To keep a palletizing robot's gripper level, a link joins two parallel pins exactly 1,200 mm apart and pushes or pulls with up to 5 kN. In a crash the forearm can strike a stop on the crank that carries the upper pin, and the link is then pushed with up to 150 kN. It turns at each end on a sealed roller bearing, 40 by 68 by 38 mm with an outer ring 37 wide; the lower end works in a slot 82 mm wide with a round pocket of 61 mm radius about the pin. A cap 100 mm across and 10 thick, with six M5 screws on an 84 mm circle, keeps each bearing in its eye. In one end position another part of the arm, as wide as the slot or wider, comes up from below to 35 mm short of the line between the pins, 550 mm from the lower one, while the space above that line is free; 300 links are needed a year.

A straight bar may be at most 35 mm deep below the pin line, or it strikes the part that comes up from below. I bow the link upwards instead: at mid-length its lower edge runs 30 mm above the line, which leaves about 60 mm of air.

The bow costs bending. The section's middle lies 85 mm off the line, so 5 kN gives 425 N m. The section there is 110 deep and 64 wide, and sees about 4.6 MPa, which is very little for A356-T6. In a crash, 150 kN gives 12.8 kN m and about 140 MPa. Sand-cast A356-T6 yields at about 165 MPa, so the link holds, but with little to spare: after a crash its 1,200 mm must be measured before the robot works again.

A curved shape with an eye at each end suits sand casting. The link is solid, so that only the eyes need cores. They are 108 mm across and 60 wide, bored to 68 mm from one side, with a 10 mm lip as the bearing's stop. Both are bored in one set-up, because an error in the 1,200 mm tilts the gripper.

The part in CadQuery (millimetres):

```python
"""Bowed link, with x from the lower pin's axis to the upper one's and z up; its middle plane lies at y = 205."""

import math
import cadquery as cq

LOWER_ARM_L = 1200
LINK_Y = 205
DRAFT = 2
STOCK = 3  # machining allowance of the castings
EDGE_BREAK = 0.5  # the chamfer on cut edges that a hand meets
TIP_OFF = 1
EYE_D = 108
EYE_W = 60
EYE_LIP = 10
EYE_LIP_D = 61
EYE_BEARING_D = 68
BOW_ROWS = [(25, -28, 40, 178, 232, 5), (150, -18, 68, 175, 235, 5), (350, 12, 114, 173, 237, 5), (600, 30, 140, 173, 237, 5), (850, 12, 114, 173, 237, 5), (1050, -18, 68, 175, 235, 5), (1175, -28, 40, 178, 232, 5)]
LINK_ENDS = [(0, 0, 0), (LOWER_ARM_L, 0, 0)]


def turned(profile):
    """A body of revolution about y, from points (r, y)."""
    return cq.Workplane("XY").polyline(profile).close().revolve(360, (0, 0, 0), (0, 1, 0))


def section(x, z0, z1, y0, y1, n, parting, slope):
    """A link's outline across x: 2 for n is an ellipse, 6 nearly square; both halves lean in from the parting by slope."""
    z, half, edges = (z0 + z1) / 2, (z1 - z0) / 2, []
    for wide in (y1 - parting, y0 - parting):
        lean = min(slope * abs(wide), 0.6 * half)
        turns = [k * math.pi / 400 for k in range(401)]
        rise = [abs(math.sin(t)) ** (2 / n) if 0 < k < 400 else 0 for k, t in enumerate(turns)]
        fine = [cq.Vector(x, parting + wide * r, z + (half - lean * r) * math.copysign(abs(math.cos(t)) ** (2 / n), math.cos(t))) for t, r in zip(turns, rise)]
        run = [0]
        for a, b in zip(fine, fine[1:]):
            run.append(run[-1] + (b - a).Length)
        points, i = [fine[0]], 0
        for k in range(1, 16):
            s = run[-1] * k / 16
            while run[i + 1] <= s:
                i += 1
            points.append(fine[i] + (fine[i + 1] - fine[i]) * ((s - run[i]) / (run[i + 1] - run[i])))
        points.append(fine[-1])
        ways = [cq.Vector(0, way * wide, -lean).normalized() * (run[-1] / 16) for way in (1, -1)]
        edges.append(cq.Edge.makeSpline(points, tangents=ways, parameters=list(range(17)), scale=False))
    return cq.Wire.assembleEdges(edges)


def even(rows, count):
    """Rows at even steps, on curves that pass through the given ones and never overshoot them."""
    steps = [math.hypot(b[0] - a[0], max(abs(v - u) for u, v in zip(a[1:5], b[1:5]))) for a, b in zip(rows, rows[1:])]
    rates = [[(v - u) / h for u, v in zip(a, b)] for a, b, h in zip(rows, rows[1:], steps)]
    slopes = [rates[0], *([2 * p * q / (p + q) if p * q > 0 else 0 for p, q in zip(a, b)] for a, b in zip(rates, rates[1:])), rates[-1]]
    out = []
    for i in range(count):
        s, k = i * sum(steps) / (count - 1), 0
        while k < len(steps) - 1 and s > steps[k]:
            s, k = s - steps[k], k + 1
        t, h = s / steps[k], steps[k]
        out.append([(1 + 2 * t) * (1 - t) ** 2 * a + t * (1 - t) ** 2 * h * p + t * t * (3 - 2 * t) * b + t * t * (t - 1) * h * q for a, b, p, q in zip(rows[k], rows[k + 1], slopes[k], slopes[k + 1])])
    return out


def body(rows, parting, count=16):
    """A smooth link along x through rows (x, z0, z1, y0, y1, n)."""
    rows = even(rows, count)
    near = [(rows[max(k - 1, 0)], rows[min(k + 1, count - 1)]) for k in range(count)]
    steep = [min(math.hypot(1, max(abs(b[1] - a[1]), abs(b[2] - a[2])) / (b[0] - a[0])), 4) for a, b in near]
    sections = [section(*row, parting, math.tan(math.radians(DRAFT)) * s) for row, s in zip(rows, steep)]
    return cq.Workplane(obj=cq.Solid.makeLoft(sections))


def eye_boss():
    """A round cast boss across the link, of diameter EYE_D on the parting."""
    y0, y1 = LINK_Y - EYE_W / 2 - STOCK, LINK_Y + EYE_W / 2
    r0, r1 = (EYE_D / 2 - abs(y - LINK_Y) * math.tan(math.radians(DRAFT)) for y in (y0, y1))
    return turned([(0, y0), (r0, y0), (EYE_D / 2, LINK_Y), (r1, y1), (0, y1)])


def eye_seat(face):
    """The milled face and the bore of a rod eye, from the side of its cap."""
    mill, bearing, lip = EYE_D / 2 + 3, EYE_BEARING_D / 2, EYE_LIP_D / 2
    floor = face + EYE_W - EYE_LIP
    return turned([
        (0, face - 12), (mill, face - 12), (mill, face),
        (bearing + 1, face), (bearing, face + 1), (bearing, floor),
        (lip, floor), (lip, floor + EYE_LIP + 1), (0, floor + EYE_LIP + 1),
    ])


def broken_ring(face):
    """Breaks the edge of a round boss whose fillet reaches its face."""
    tip = EYE_D / 2 - EYE_W / 2 * math.tan(math.radians(DRAFT)) + TIP_OFF
    ring = turned([(tip + r, face - abs(r) + EDGE_BREAK + TIP_OFF) for r in (-2 * TIP_OFF, 0, 2 * TIP_OFF)])
    return ring.rotate((0, 0, 0), (0, -1, 0), 60)


def cap_holes(face):
    """Six M5 holes, tapped 14 deep, on a circle of 84."""
    size, pitch, depth = 5, 0.8, 14
    core, floor = (size - pitch) / 2, depth + 3 * pitch
    point = core / math.tan(math.radians(70))
    hole = (
        cq.Workplane("XZ")
        .polyline([(0, -floor - point), (core, -floor), (core, -depth), (size / 2, -depth), (size / 2, 0), (0, 0)])
        .close()
        .revolve(360, (0, 0, 0), (0, 1, 0))
        .val()
    )
    return (
        cq.Workplane("XZ", origin=(0, face, 0))
        .polarArray(84 / 2, 30, 360, 6)
        .eachpoint(lambda loc: hole.moved(loc), True)
    )


# The casting, with a fillet round the roots of its eyes
link = body(BOW_ROWS, LINK_Y, count=20)
for end in LINK_ENDS:
    link = link.union(eye_boss().translate(end))
link = (
    link.edges()
    .filter(lambda e: e.geomType() not in ("LINE", "CIRCLE") and e.BoundingBox().xlen < EYE_D)
    .fillet(8)
)

# The machined eyes
eye_face = LINK_Y - EYE_W / 2
for end in LINK_ENDS:
    for tool in (eye_seat(eye_face), broken_ring(eye_face), cap_holes(eye_face)):
        link = link.cut(tool.translate(end))

result = link
```
